- One shape for two jobs on a cabinet's side door: two pieces stiffen the door, and a third, fixed to the cabinet, is what the door shuts against.
- Door: 1.2 mm steel, 277 x 721 mm. The stiffening pieces run upright behind it, 76 and 167 mm from its latch edge.
- Cabinet: a steel post whose edge lies 3 mm outside the closed door's latch edge. The opening is 725 mm high.
- Closed, the door is held by the stop at its latch edge and by two hinges, 520 mm apart and 270 mm from that edge. Nothing lies behind its top and bottom edges.
- The door is DC01 sheet. Beside each hinge it has air slots, 6 mm high and 17.5 mm apart, which reach from 20 to 48 mm from the hinge's pin.
- One of the pieces on the door also carries an M5 earth stud on its flat side, with a 10 mm washer.
- Load: a person leans on the middle of the door with 100 N.
- 900 a year.

A plain strip can do both jobs if it stands on edge behind the door and lies flat beside the post. I cut it from 3 mm S235, 665 mm long and 15 mm deep.

On edge, two strips spread the 100 N over the door's height. Reckoned as if held at their ends, they see 100 x 665 / 4 / 225 mm³ = 74 MPa, with 1.7 mm of bending; one strip alone would see 148 MPa, still under the 235 MPa of S235. Bent the same way, the sheet alone would be more than forty times softer.

But nothing holds the strips' ends, so the sheet must carry the load across to the stop and the hinges. Spread over the door's 721 mm of height, that is 100 x 270 / 4 / 173 mm³ = 39 MPa, with at least another 1.9 mm of bending.

At the hinges the load gathers. Each takes 25 N, and the sheet beside it is cut into bridges 11.5 mm high. If three of them share the load, they see 25 x 48 / 8.3 mm³ = 145 MPa at the slots' far ends, slightly over the 140 MPa to count on in DC01. So the weak spot is there, not in the strips. Lean on a first door with 100 N; if it keeps a bend, move the four slots nearest each hinge to the plain sheet midway between the hinges.

Laid flat beside the post, the same 15 mm reach 12 mm behind the door's edge, which is a sound stop. The depth also leaves room for the earth stud's 10 mm washer.

The ends are bevelled and end 30 mm short of the opening, top and bottom. The strips are laser-cut and painted after welding, with the earth stud's thread and seat masked so that its contact stays bare.

CAD program (FreeCAD, mm):

```python
"""Door stiffener."""

import FreeCAD as App
import Part
from FreeCAD import Vector

SIDE_DOOR_Z = (257, 982)
DOOR_RIB_T = 3


def door_stiffener_blank():
    length = SIDE_DOOR_Z[1] - SIDE_DOOR_Z[0] - 60
    points = [Vector(0, 0, 0), Vector(length, 0, 0), Vector(length - 10, 15, 0), Vector(10, 15, 0)]
    return Part.Face(Part.makePolygon(points + points[:1]))


rib = door_stiffener_blank().extrude(Vector(0, 0, DOOR_RIB_T))

# the two upright edges at y = 15
corners = [e for e in rib.Edges
           if abs(e.CenterOfMass.z - DOOR_RIB_T / 2) < 0.01 and abs(e.CenterOfMass.y - 15) < 0.01]
rib = rib.makeFillet(3, corners)

result = rib
Part.show(result)
```
